A long tubular drive shaft in a robot's forearm, 19 mm outside and 16 mm inside, needs an end at each side that plugs into a sliding coupling and can run in a seal. From the end's tip, the coupling's internal spline (17 teeth, module 1, 20°) covers the first 20 mm, a lip seal for a 20 mm shaft runs between 45 and 51 mm, and the tube begins at 60 mm; the shaft may shift 4 mm either way. It transmits 8 N m, 22 at peak, at up to 3,570 rpm. The seal sits in an outer shaft, which turns at up to 1,870 rpm, at times the other way, and has to be pushed on over the tip. Make 800 a year, the same for both sides.

Nothing between the tip and the seal's land is thicker than the land, so the seal can slide on: the spline is 19 mm over its teeth, the ground land 19.98 mm. But the seal's free lip is about 1 mm narrower than its shaft, and would be cut by the teeth and the neck's sharp edge, so it is pushed on over a thin fitting sleeve, 19.1 mm inside and 19.9 mm outside.

The spline is 24 mm long, so with 4 mm of shift it still engages for 16 to 24 mm, its tapered tip included. It has full gear teeth, because an ordinary gear hob cuts them, and 0.05 mm of play to slide. The hob needs room to leave, so a neck 12 mm long and 14 mm thick follows. This is the weakest section: 22 N m gives 41 MPa of shear. The tip is tapered to find the coupling blind.

The land runs from 39 to 60 mm, enough for the seal at both ends of the shift. Behind it a 15.8 mm spigot, 15 mm long, centres the tube for welding. The piece is turned from tempered 42CrMo4 bar. This has only about 30 HRC, while the seal's lip rubs at up to 5.7 m/s when the two shafts turn against each other, and above 4 m/s wants 55 HRC or more: left so, the land would wear to a groove and leak. So before it is ground, it is induction-hardened to at least 55 HRC from 40 to 56 mm, which covers the seal at both ends of the shift. The steel also hardens and cracks beside a cold weld, so the joint with the tube is preheated to about 300 °C and cooled slowly. This heat would soften a hardened land to about 50 HRC, so the tube is welded on first, and the land hardened and ground after.

CAD program (FreeCAD, mm):

```python
"""Shaft end."""

import math
import FreeCAD as App
import Part
from FreeCAD import Vector

SNUG = 0.01
SPLINE_PLAY = 0.05  # off a tooth's thickness
INNER_SHAFT = (19, 16)
SPLINE_MODULE = 1
SMALL_SPLINE = 17
SPLINE_GRIP = 20
FLOAT = 4
INNER_SEAL = (20, 28, 6)


def polar(r, angle):
    return r * math.cos(math.radians(angle)), r * math.sin(math.radians(angle))


def turned(profile):
    """Revolves a half section of (diameter, z) about the z axis."""
    points = [Vector(d / 2, 0, z) for d, z in profile]
    half = Part.Face(Part.makePolygon(points + points[:1]))
    return half.revolve(Vector(0, 0, 0), Vector(0, 0, 1), 360)


def spur(module, teeth, backlash):
    """Involute teeth of 20 degrees, the first on +x."""
    pitch, angle = module * teeth / 2, math.radians(20)
    base, root, tip = pitch * math.cos(angle), pitch - 1.25 * module, pitch + module

    def involute(a):
        return math.tan(a) - a

    def half(r):
        return math.degrees((math.pi * module / 2 - backlash) / 2 / pitch + involute(angle) - involute(math.acos(min(base / r, 1))))

    def flank(k, r, way):
        return Vector(*polar(r, 360 * k / teeth + way * half(r)), 0)

    radii, edges = (root, base, (base + tip) / 2, tip), []
    for k in range(teeth):
        a = [flank(k, r, -1) for r in radii]
        b = [flank(k, r, 1) for r in radii[::-1]]
        edges += [
            Part.makeLine(a[0], a[1]),
            Part.Arc(a[1], a[2], a[3]).toShape(),
            Part.makeLine(a[3], b[0]),
            Part.Arc(b[0], b[1], b[2]).toShape(),
            Part.makeLine(b[2], b[3]),
            Part.makeLine(b[3], flank(k + 1, root, -1)),
        ]
    return Part.Face(Part.Wire(edges))


def spline_d(teeth):
    """What a spline's shaft is turned to."""
    return SPLINE_MODULE * (teeth + 2)


HOB_RUN_OUT = 12
# Once the tube is welded on, the land is induction-hardened to at least 55 HRC from z = 40 to 56, then ground to this size
LAND_D = INNER_SEAL[0] - 2 * SNUG
SPIGOT_L = 15
INNER_SPIGOT_D = INNER_SHAFT[1] - 0.2
END_L = 60
END_SPLINE_L = SPLINE_GRIP + FLOAT
END_D = spline_d(SMALL_SPLINE)
END_NECK_D = END_D - 5
LEAD_IN = 0.5

# The neck, the land and the spigot
shaft = turned([
    (0, END_SPLINE_L),
    (END_NECK_D, END_SPLINE_L),
    (END_NECK_D, END_SPLINE_L + HOB_RUN_OUT),
    (END_D, END_SPLINE_L + HOB_RUN_OUT),
    (END_D, END_L - 23),
    (LAND_D, END_L - 21),
    (LAND_D, END_L - LEAD_IN),
    (LAND_D - 2 * LEAD_IN, END_L),
    (INNER_SPIGOT_D, END_L),
    (INNER_SPIGOT_D, END_L + SPIGOT_L - LEAD_IN),
    (INNER_SPIGOT_D - 2 * LEAD_IN, END_L + SPIGOT_L),
    (0, END_L + SPIGOT_L),
])

# The splines, with a 45 degree lead-in from the neck's diameter
splines = spur(SPLINE_MODULE, SMALL_SPLINE, SPLINE_PLAY).extrude(Vector(0, 0, END_SPLINE_L))
splines = splines.common(Part.makeCone(END_NECK_D / 2, END_NECK_D / 2 + END_L, END_L))

result = shaft.fuse(splines)
Part.show(result)
```
